Under a robot's nailing tool hangs a sprung frame, and something must take its springs and carry two air valves. Above lies an adapter block 164 mm square, held by six M10 screws from below on a 125 circle. Four guide bushes of 22 mm come down at 62 mm either way from the centre. Round each, a spring 32 mm outside and 26 inside pushes up with as much as 210 N. Each valve hangs from two M6 screws 52 mm apart, has a foot of 72 x 30, a coil that reaches 52 mm from the line of its screws and a hose port 21 mm the other way, and must stay clear of the springs and screw heads. The weight comes off the robot's payload. 1,500 a year.

One flat plate can do all of this. It covers the adapter's 164 mm square and is clamped by the same six M10 screws, so it needs none of its own.

The bushes pass through holes of 22.5. These are smaller than the springs' 26 mm inside, so every spring stands fully on metal. Between the screw heads the square has 109 mm clear. That would take both feet, and the coils could point outward between the heads, but the two hose ports would then face each other at most 20 mm apart, too close for their fittings and hoses, so two arms reach out beyond it, one to the side and one to the back, each with room for a valve's foot.

The plate is 6061 aluminium for its low weight, and 10 mm thick, which gives the M6 threads 1.7 diameters. Laser cutting suits the odd outline and the plain holes; only the four threads are added in a jig.

CAD program (build123d, mm):

```python
"""Tool deck."""

import math
from typing import NamedTuple
from build123d import *

PITCH = {3: 0.5, 4: 0.7, 5: 0.8, 6: 1, 8: 1.25, 10: 1.5, 12: 1.75, 16: 2, 20: 2.5, 24: 3}
CLEAR = {3: 3.4, 4: 4.5, 5: 5.5, 6: 6.6, 8: 9, 10: 11, 12: 13.5, 16: 17.5, 24: 26}


def polar(radius, angle):
    return radius * math.cos(math.radians(angle)), radius * math.sin(math.radians(angle))


def ring(place, circle, count, first=0, skip=()):
    """Places on a pitch circle."""
    return [place * Pos(*polar(circle / 2, first + 360 * k / count)) for k in range(count) if k not in skip]


def grid(place, xs, ys):
    return [place * Pos(x, y) for x in xs for y in ys]


def lifted(places, height):
    return [place * Pos(0, 0, height) for place in places]


def outline(points):
    """A closed wire through (x, y) or (x, y, corner radius)."""
    corners = []
    for k, point in enumerate(points):
        here, before, after = (Vector(*p[:2]) for p in (point, points[k - 1], points[(k + 1) % len(points)]))
        if len(point) == 2:
            corners.append([here])
            continue
        a, b = (before - here).normalized(), (after - here).normalized()
        half = math.radians(a.get_angle(b)) / 2
        reach, sag = point[2] / math.tan(half), point[2] / math.sin(half) - point[2]
        corners.append([here + a * reach, here + (a + b).normalized() * sag, here + b * reach])
    edges = []
    for corner, following in zip(corners, corners[1:] + corners[:1]):
        if len(corner) == 3:
            edges.append(Edge.make_three_point_arc(*corner))
        if (following[0] - corner[-1]).length > 1e-6:
            edges.append(Edge.make_line(corner[-1], following[0]))
    return Wire(edges)


def pad(points, z0, z1, place=Location(), mode=Mode.ADD):
    """Extrudes an outline from z0 to z1 of a place."""
    face = place * Pos(0, 0, z0) * Face(outline(points))
    extrude(face, z1 - z0, dir=Plane(place).z_dir, mode=mode)


class Holes(NamedTuple):
    """Like holes. Each place lies in a mouth, with z out of the metal."""
    places: list
    d: float
    depth: float
    kind: str = "drill"  # drill, ream, tap (blind) or tap through
    sink: tuple = ()  # counterbore: diameter, depth
    pitch: float = 0  # of a fine thread
    countersink: float = 0

    @property
    def lead(self):
        return self.pitch or PITCH[self.d]

    @property
    def drilled(self):
        """Diameter and depth of the drill."""
        if self.kind == "tap":
            return self.d - self.lead, self.depth + 2.5 * self.lead
        return self.d - (self.lead if self.kind == "tap through" else 0), self.depth


def drill(*tables):
    for holes in tables:
        core, deep = holes.drilled
        steps = [(holes.d / 2, 1), (holes.d / 2, -holes.depth)]
        if holes.sink:
            steps[:1] = [(holes.sink[0] / 2, 1), (holes.sink[0] / 2, -holes.sink[1]), (holes.d / 2, -holes.sink[1])]
        if holes.countersink:
            steps[:1] = [(holes.countersink / 2, 1), (holes.countersink / 2, 0), (holes.d / 2, (holes.d - holes.countersink) / 2)]
        if holes.kind == "tap":
            steps += [(core / 2, -holes.depth), (core / 2, -deep)]
        tool = Solid.revolve(Rot(90, 0, 0) * Face(outline([(0, 1), *steps, (0, -deep)])), 360, Axis.Z)
        add([place * tool for place in holes.places], mode=Mode.SUBTRACT)


BUSH_D = 22
FLANGE_CIRCLE = 125
DECK_THICK = 10
POST_SQUARE = 62
posts = grid(Location(), (-POST_SQUARE, POST_SQUARE), (-POST_SQUARE, POST_SQUARE))
tool_bolts = ring(Location(), FLANGE_CIRCLE, 6, 30)
valve_places = [Pos(-40, -128), Pos(166, 36) * Rot(0, 0, 90)]
DECK_OUTLINE = [(-82, -146, 10), (2, -146, 10), (2, -82, 10), (82, -82, 10), (82, -4, 10), (184, -4, 10), (184, 76, 10), (90, 76), (82, 82), (-82, 82, 10)]
deck_holes = Holes(lifted(tool_bolts, DECK_THICK), CLEAR[10], DECK_THICK)
deck_ways = Holes(lifted(posts, DECK_THICK), BUSH_D + 0.5, DECK_THICK)
valve_threads = Holes(lifted([place * Pos(x, 0) for place in valve_places for x in (-26, 26)], DECK_THICK), 6, DECK_THICK, "tap through")

with BuildPart() as deck:
    pad(DECK_OUTLINE, 0, DECK_THICK)
    drill(deck_holes, deck_ways, valve_threads)

result = deck.part
```
